- Needed: 1,200 a year, for a racing quadcopter whose rear left motor sits on this arm. Pilots will buy spares, so cost counts. Carbon and glass laminates can't be cut in the shop.
- All places are from the middle of the board stack, X right and Y toward the tail. Left and right are as seen from the front.
- Motor: axis at (−85, 89.5), four M3 screws on a 16 mm circle, 8 mm shaft opening. Its can is 28 mm across and should not take the first bump from behind.
- Thrust is 12 N upward; a crash may bring 100 N.
- Below the root is a flat plate. M3 screws rise from it at (−12.6, 37.6), into a 5 mm standoff that starts 5 mm above the plate, and at (−20, 28), into a flanged broaching nut (teeth 4.68 mm, flange 5.56 × 1.5) sunk flush.
- The right arm's dovetail tongue drops in from above: centred on Y 37.2, 2.33 mm wide at X 0, 5.39 at its tip, 4.2 long.
- Boards leave the root Y 20 to 47.

From the root's screws to the motor is 89 mm, so bending decides the section. The standoff sets 5 mm of thickness, and the shank is 8.5 mm wide. Where the root begins to widen, 77 mm from the motor, thrust gives 12 × 77/35 = 26 MPa.

Phenolic laminate bears that and is cheap to rout. It doesn't bear the 100 N crash, which gives 220 MPa; the arm is then replaced.

The root fans out to hold both screws side by side, and stays between Y 23 and 42, clear of the boards. Its end has a dovetail socket 0.05 mm larger than the tongue all round. The upper edge along the joint is left square for a close seam, while the other edges have 0.3 mm chamfers.

The nut gets a 4.2 mm hole and a 5.8 × 1.5 mm counterbore on top, so that the screw pulls its flange down onto the seat. A horn behind the motor reaches about 20 mm from the axis, beyond the can.

CAD program (CadQuery, mm):

```python
"""Rear arm left."""

from math import cos, radians, sin, tan
import cadquery as cq

ARM_T = 5
EDGE_CHAMFER = 0.3
M3_CLEAR = 3.2
M3_CLOSE = 3.1  # for the arm screws, which locate the dovetailed pairs
NUT_FLANGE_T = 1.5
NUT_HOLE_D, NUT_SEAT_D = 4.2, 5.8
REAR_MOTOR, REAR_SWEEP = (85, 89.5), 40
ROOT_POST_X, ROOT_POST_Y = 12.6, 37.6
ROOT_NUT_X, ROOT_NUT_Y = 20, 28
MOTOR_PCD, SHAFT_HOLE_D = 16, 8  # motor base, 4 x M3 on a 16 circle
SHANK_HALF, SHANK_BLEND_R = 4.25, 4.5
ROOT_GAP = 0.025  # each arm's half of the play in the joint
ROOT_INNER_Y = 33.2
DOVETAIL_Y, DOVETAIL_NECK, DOVETAIL_L = 37.2, 2.4, 4.2  # locks each right root into the left one
DOVETAIL_ANGLE, DOVETAIL_R = 20, 1.2
MOTOR_PAD = [  # along the arm from the motor's axis, horn toward +y
    (-15.5, -SHANK_HALF, 6), (-9.8, -8.5, 2), (7.9, -8.5, 2), (10.8, -5, 2), (12.2, 3.7, 2.5),
    (18.7, 9.7, 1), (13.9, 12.1, 1.5), (-10.3, 8.1, 2), (-15.5, SHANK_HALF, 6)]
REAR_SHANK = (80.5, 79.2)
REAR_ROOT = (
    [(ROOT_GAP, 41.6, 0)],
    [(ROOT_GAP, ROOT_INNER_Y, 0), (7, ROOT_INNER_Y, 3), (16.3, 23, 3), (23.6, 23.8, 1.5), (27.2, 28.4, 1.5)])


def outline(corners):
    """A polygon with rounded corners; a corner is (x, y, its own radius)."""
    points, ends = [cq.Vector(x, y, 0) for x, y, _ in corners], []
    for k, (at, (_, _, r)) in enumerate(zip(points, corners)):
        back, on = (points[k - 1] - at).normalized(), (points[(k + 1) % len(points)] - at).normalized()
        half = back.getAngle(on) / 2
        ends.append((
            at + back * (r / tan(half)),
            at + (back + on).normalized() * (r / sin(half) - r),
            at + on * (r / tan(half))))
    path = cq.Workplane("XY").moveTo(ends[-1][2].x, ends[-1][2].y)
    for (start, middle, end), (_, _, r) in zip(ends, corners):
        path = path.lineTo(start.x, start.y)
        if r:
            path = path.threePointArc((middle.x, middle.y), (end.x, end.y))
    return path.close()


def on_arm(motor, sweep, x, y):
    """A place on the frame, measured along a right arm from its motor, and across it."""
    c, s, dx, dy = cos(radians(sweep)), sin(radians(sweep)), x - motor[0], y - motor[1]
    return dx * c + dy * s, dy * c - dx * s


def dovetail(end, socket):
    """Corners of a root's tongue, or of its socket, from the horn side inward."""
    way, slope = 1 if socket else -1, tan(radians(DOVETAIL_ANGLE))
    neck = DOVETAIL_NECK / 2 + way * ROOT_GAP * (slope + 1 / cos(radians(DOVETAIL_ANGLE)))
    head, tip = neck + DOVETAIL_L * slope, ROOT_GAP + way * DOVETAIL_L
    return [(x, end * (DOVETAIL_Y + v), DOVETAIL_R) for x, v in ((ROOT_GAP, neck), (tip, head), (tip, -head), (ROOT_GAP, -neck))]


def arm(motor, sweep, end, shank, root, socket=False):
    """A right arm along X, with the motor's axis at the origin; end is -1 at the front and 1 at the rear."""
    blade = [(-shank[1], -SHANK_HALF, SHANK_BLEND_R), *MOTOR_PAD, (-shank[0], SHANK_HALF, SHANK_BLEND_R)]
    foot = [*root[0], *dovetail(end, socket), *root[1]]
    corners = [(u, end * v, r) for u, v, r in blade] + [(*on_arm(motor, sweep, x, y), r) for x, y, r in foot]
    joint = cq.Plane(
        origin=(*on_arm(motor, sweep, ROOT_GAP, end * DOVETAIL_Y), 0),
        xDir=(cos(radians(sweep)), -sin(radians(sweep)), 0),
        normal=(0, 0, 1))

    def is_free(edge):
        """The joint keeps its square upper edge, so that it closes to a hairline."""
        at = joint.toLocalCoords(edge.positionAt(0.5))
        return at.x > DOVETAIL_L + ROOT_GAP or (at.x > ROOT_GAP and abs(at.y) > DOVETAIL_NECK + DOVETAIL_R)

    piece = outline(corners).extrude(ARM_T)
    piece = piece.faces(">Z").edges().filter(is_free).chamfer(EDGE_CHAMFER)
    piece = piece.faces("<Z").edges().chamfer(EDGE_CHAMFER)  # under a right arm's tongue it also leads the dovetail in
    return (
        piece.faces(">Z").workplane(origin=(0, 0, ARM_T))
        .hole(SHAFT_HOLE_D)
        .polarArray(MOTOR_PCD / 2, 45, 360, 4)
        .hole(M3_CLEAR)
        .pushPoints([on_arm(motor, sweep, ROOT_NUT_X, end * ROOT_NUT_Y)])
        .cboreHole(NUT_HOLE_D, NUT_SEAT_D, NUT_FLANGE_T)
        .pushPoints([on_arm(motor, sweep, ROOT_POST_X, end * ROOT_POST_Y)])
        .hole(M3_CLOSE)
    )


result = arm(REAR_MOTOR, REAR_SWEEP, 1, REAR_SHANK, REAR_ROOT, socket=True).mirror("XZ")
```
